Design the rotary valve that opens and shuts the inlet of one crank chamber in a two-stroke engine running at 4,100 rpm. It turns against a flat port face, in a 1.3 mm gap between that face and a 60 mm collar on the shaft, inside a 154 mm bore. The shaft drives it by a 54 mm land with a flat 24 mm from the axis. Angles count in the direction of rotation, with the flat at 270° at top dead centre: the port spans 30° to 130° and radii 33 to 70 mm, and must open 125° before top dead centre and shut 60° after. Chamber pressure reaches about 0.4 bar. The shaft is one piece, and the only way in is sideways over a 40 mm journal beside the land. Each engine has two, so 4,000 are needed a year.

Timing fixes the mouth. The inlet is open for 185° and the port covers 100°, so the disc is cut away over 85°, from 70° to 155°.

The disc is 0.8 mm spring steel, laser cut from hardened and polished strip, so no heat treatment can warp it later. In the 1.3 mm gap it floats by 0.5 mm, and chamber pressure lays it on the port and seals it. Across the 37 mm wide port, 0.4 bar bends it to roughly 65 MPa, which is light for this steel.

At 146 mm diameter it overlaps the port's outer edge by 3 mm and clears the bore by 4 mm. The 54.4 mm hole has a flat 24.2 mm from the centre, so it slides on the land but cannot turn.

A closed ring could never be fitted to a one-piece shaft. The mouth therefore runs through to the hole, with a slot 41 mm wide that passes over the 40 mm journal.

CAD program (CadQuery, mm):

```python
"""Valve disc. It floats on the crankshaft's land, driven by the flat, and the chamber's pressure lays it on the port. Its mouth passes over the centre journal."""

from math import cos, radians, sin
import cadquery as cq

CENTRE_D = 40
VALVE_R = 73
VALVE_THICK = 0.8
VALVE_LAND = 54
VALVE_FLAT = 24
PORT_ANGLES = (30, 130)
INLET_OPENS = 125
INLET_SHUTS = 60


def polar(radius, angle):
    return radius * cos(radians(angle)), radius * sin(radians(angle))


VALVE_EDGES = (PORT_ANGLES[1] - INLET_SHUTS, PORT_ANGLES[0] + INLET_OPENS)
VALVE_MOUTH = sum(VALVE_EDGES) / 2

flat = cq.Workplane("XY").center(0, -VALVE_FLAT - 5.2).rect(VALVE_LAND, 10).extrude(VALVE_THICK)
bore = cq.Workplane("XY").circle((VALVE_LAND + 0.4) / 2).extrude(VALVE_THICK).cut(flat)
mouth = (
    cq.Workplane("XY")
    .polyline([(0, 0), *[polar(2 * VALVE_R, a) for a in VALVE_EDGES]])
    .close()
    .extrude(VALVE_THICK)
)
journal_slot = (
    cq.Workplane("XY")
    .box(VALVE_R, CENTRE_D + 1, VALVE_THICK, centered=(False, True, False))
    .rotate((0, 0, 0), (0, 0, 1), VALVE_MOUTH)
)

valve = (
    cq.Workplane("XY")
    .circle(VALVE_R)
    .extrude(VALVE_THICK)
    .cut(bore)
    .cut(mouth)
    .cut(journal_slot)
)

result = valve
```
